Inside a slide's carriage a stainless sealing strip, 32 wide and 0.2 thick, is lifted over a metal flange. It must never touch that flange. Design the piece it slides on; there is one at each end of the flange, so 100 a year.

Each sits in a recess 28.4 wide and 3 deep that is open at the flange's end and reaches 14.2 in from it, with inside corners of radius 3.2. M3 threads lie 7 from the flange's end, 4 to each side of the middle. The strip should pass 1 above the flange. It runs at 100 mm/s, day and night, dry, with fine dust about and at up to 40 °C. The load is only the strip's own spring.

The strip slides dry, so the piece is acetal, which needs no grease and does not score steel. At 100 a year it is milled from sheet; a mould would not pay.

It is 14 x 28 mm with corners of 3.2, to drop into the recess. A thickness of 4 in a recess 3 deep brings its top 1 mm above the flange. A bevel of 1 runs round the whole top edge. It takes up just the part that stands proud, so the strip never meets a square corner from either direction.

Two M3 countersunk screws hold it, with their heads 0.1 under the face, so that no steel touches the strip.

The part in CadQuery (millimetres):

```python
"""Strip deflector. The origin is the middle of its underside, on the recess's floor and 7 from the flange's end; X runs along the strip, Z up."""

import cadquery as cq

CLEARANCE = {2: 2.4, 2.5: 2.9, 3: 3.4, 4: 4.5}  # ISO 273, medium
CONE_HEAD = {3: 6.72, 4: 8.96}  # ISO 10642 heads
CONE_SINK = 0.1  # a countersunk head lies so far under the face
CORNER = 3.2  # the piece's outside corners, as the recess's inside corners

DEFLECTOR_L = 14
DEFLECTOR_W = 28
DEFLECTOR_T = 4
DEFLECTOR_Y = 4
DEFLECTOR_EDGE = 1

result = (
    cq.Workplane("XY")
    .box(DEFLECTOR_L, DEFLECTOR_W, DEFLECTOR_T, centered=(True, True, False))
    .edges("|Z")
    .fillet(CORNER)
    .faces(">Z")
    .edges()
    .chamfer(DEFLECTOR_EDGE)
    .faces(">Z")
    .workplane(origin=(0, 0, DEFLECTOR_T))
    .pushPoints([(0, -DEFLECTOR_Y), (0, DEFLECTOR_Y)])
    .cskHole(CLEARANCE[3], CONE_HEAD[3] + 2 * CONE_SINK, 90)
)
```
